A holding pawl stops a spring-loaded shaft from turning back. The pawl is made of two parallel steel plates with a ratchet wheel running between them, and needs a tie between pivot and tooth to keep the plates parallel.

- Plates: 3 thick, inner faces 8.4 apart.
- Each has a 4 mm hole for the tie, 4 behind and 22 above the pawl's pivot. The plate's rounded edge round the hole is 12 across.
- The ratchet's teeth pass 12 from the holes' centre, and 10 when the pawl lies deepest between them.
- A separate tooth pin takes the ratchet's thrust, about 550 N. The tie sees only side forces.
- It must stay tight without screws through 10,000 operations, in greased surroundings indoors.
- One in each machine, 3,000 a year.

The tie is a plain shouldered pin, so it is turned complete from bar. Free-cutting steel is strong enough, since the thrust goes through another pin, and it machines quickly. Zinc plating keeps rust off.

The body is 8.4 long, which sets the gap between the plates. Its diameter is 11, almost the full 12 of the plates' rounded edges, so each shoulder offers a ring 3.5 wide that holds its plate square. A thin pin would leave the plates free to lean. With its radius of 5.5 the body stays at least 4.5 clear of the ratchet's teeth.

A spigot at each end is 0.03 over the 4 mm hole and is pressed in. It is 4 long, so it passes right through the 3 mm plate with its 0.3 lead-in outside, and the whole thickness grips.

The part in build123d (millimetres):

```python
"""Pawl spacer, lying along z; the origin is on its own axis, midway between the pawl's plates."""

import math
from build123d import *

PRESS = 0.03
END_PLAY = 0.2


def polar(r, angle, centre=(0, 0)):
    return centre[0] + r * math.cos(math.radians(angle)), centre[1] + r * math.sin(math.radians(angle))


def heading(a, b):
    return math.degrees(math.atan2(b[1] - a[1], b[0] - a[0]))


PLATE = 3  # thickness of each of the pawl's plates
LINK_T = 8
FORK_IN = LINK_T / 2 + END_PLAY


def closed(arcs):
    """A face from corners given as (start, middle, end) of an arc, or one point, joined by lines."""
    edges = []
    for arc, following in zip(arcs, arcs[1:] + arcs[:1]):
        if len(arc) == 3:
            edges.append(Edge.make_three_point_arc(*arc))
        if math.dist(arc[-1], following[0]) > 1e-6:
            edges.append(Edge.make_line(arc[-1], following[0]))
    face = Face(Wire(edges))
    return face if face.normal_at().Z > 0 else closed([arc[::-1] for arc in arcs[::-1]])


def rounded(*corners):
    """A polygon of (u, v) or (u, v, radius) corners."""
    arcs = []
    for k, corner in enumerate(corners):
        point, r = corner[:2], sum(corner[2:])
        come, go = heading(corners[k - 1], point), heading(point, corners[(k + 1) % len(corners)])
        bend = (go - come + 180) % 360 - 180
        start = polar(-r * math.tan(math.radians(abs(bend) / 2)), come, point)
        inward = come + math.copysign(90, bend)
        arcs.append([polar(-r, inward + bend * f, polar(r, inward, start)) for f in (0, 0.5, 1)] if r else [point])
    return closed(arcs)


def turned(start, *steps, bore=0, lead=0.3):
    """Revolves (diameter, length) steps about z from start, with a lead-in at both ends."""
    points, z = [], start
    for d, length in steps:
        points += [(d / 2, z), (d / 2, z + length)]
        z += length
    (first, _), (last, _) = points[0], points[-1]
    if lead:
        points = [(first - lead, start), (first, start + lead), *points[1:-1], (last, z - lead), (last - lead, z)]
    revolve(Plane.XZ * rounded((bore / 2, start), *points, (bore / 2, z)), Axis.Z)


with BuildPart() as spacer:
    turned(-FORK_IN - PLATE - 1, (4 + PRESS, PLATE + 1), (11, 2 * FORK_IN), (4 + PRESS, PLATE + 1))

result = spacer.part
```
